A thin steel band covers the slot of a linear module, and each of its ends has to be held down in a pocket of an end block. Design the piece that presses on it.

- Pocket: 21.4 mm wide, 3.5 mm high and 8 mm deep, open at the front. Its two roof corners are R1.5.
- Band: 21 x 0.15 mm, flat on the pocket's floor, reaching 7.5 mm in.
- Pressing force: a 3 mm pin comes from the rear side, across the band. Its axis is 4.05 mm above the pocket's floor and 4 mm behind the opening, and its end stops at the band's centre line. A set screw pushes it with about 1.2 kN.
- The band must not be pulled lengthwise or creased.
- The piece goes in after the band, and comes out again for a new one.

Quantity: 1,200 a year, for a dry and dusty hall.

The force arrives sideways and is needed downward, so the piece carries a ramp. A 4 mm wide groove in its top, 1.2 mm deep, lets the pin in from the rear and ends in a 45° slope, 0.8 mm high, right on the centre line. There the pin presses the clamp down in the middle of the band. Its sideways push goes into the pocket's wall, across the band, so nothing pulls lengthwise.

The pin bears on a small edge with over a kilonewton, which would dent aluminium. I mill the piece from C45 bar and blacken it.

It measures 7.5 x 21.2 x 3 mm. On top of the band that leaves 0.35 mm under the roof, enough to slide it in. The upper side edges have 1 mm bevels to clear the pocket's rounded corners, and the lower cross edges are broken by 0.4 mm so they don't crease the band.

The part in FreeCAD (millimetres):

```python
"""Band clamp. Squeezes the band's end onto the floor of the block's pocket. Its top lies at z = 0, and its groove opens to the rear."""

import FreeCAD as App
import Part
from FreeCAD import Vector

LEAD_IN = 0.4
CLAMP_L, CLAMP_W, CLAMP_T, CLAMP_BEVEL = 7.5, 21.2, 3, 1  # slides into the block on top of the band
RAMP_W, RAMP_DEPTH, RAMP_H = 4, 1.2, 0.8  # a groove ends in a ramp on the centre line, where a pin's end presses the clamp down

clamp = Part.makeBox(CLAMP_L, CLAMP_W, CLAMP_T, Vector(-CLAMP_L / 2, -CLAMP_W / 2, -CLAMP_T))
top_edges = [e for e in clamp.Edges
             if abs(e.CenterOfMass.z) < 1e-6 and e.BoundBox.XLength > CLAMP_L - 0.01]
clamp = clamp.makeChamfer(CLAMP_BEVEL, top_edges)
bottom_edges = [e for e in clamp.Edges
                if abs(e.CenterOfMass.z + CLAMP_T) < 1e-6 and e.BoundBox.YLength > CLAMP_W - 0.01]
clamp = clamp.makeChamfer(LEAD_IN, bottom_edges)

# half of the groove's section, from the centre line outwards
y = RAMP_H / 2 + RAMP_W / 2
half = [
    Vector(0, y, 0),
    Vector(0, y, -RAMP_DEPTH),
    Vector(RAMP_W / 2, y, -RAMP_DEPTH),
    Vector(RAMP_W / 2, y, -RAMP_H),
    Vector(RAMP_W / 2 + RAMP_H, y, 0),
]
ramp = Part.Face(Part.makePolygon(half + half[:1])).revolve(Vector(0, y, 0), Vector(0, 0, -1), 180)

section = half[2:] + [Vector(-p.x, p.y, p.z) for p in reversed(half[2:])]
groove = Part.Face(Part.makePolygon(section + section[:1])).extrude(Vector(0, CLAMP_W, 0))

clamp = clamp.cut(groove.fuse(ramp).removeSplitter()).removeSplitter()

result = clamp
Part.show(result)
```
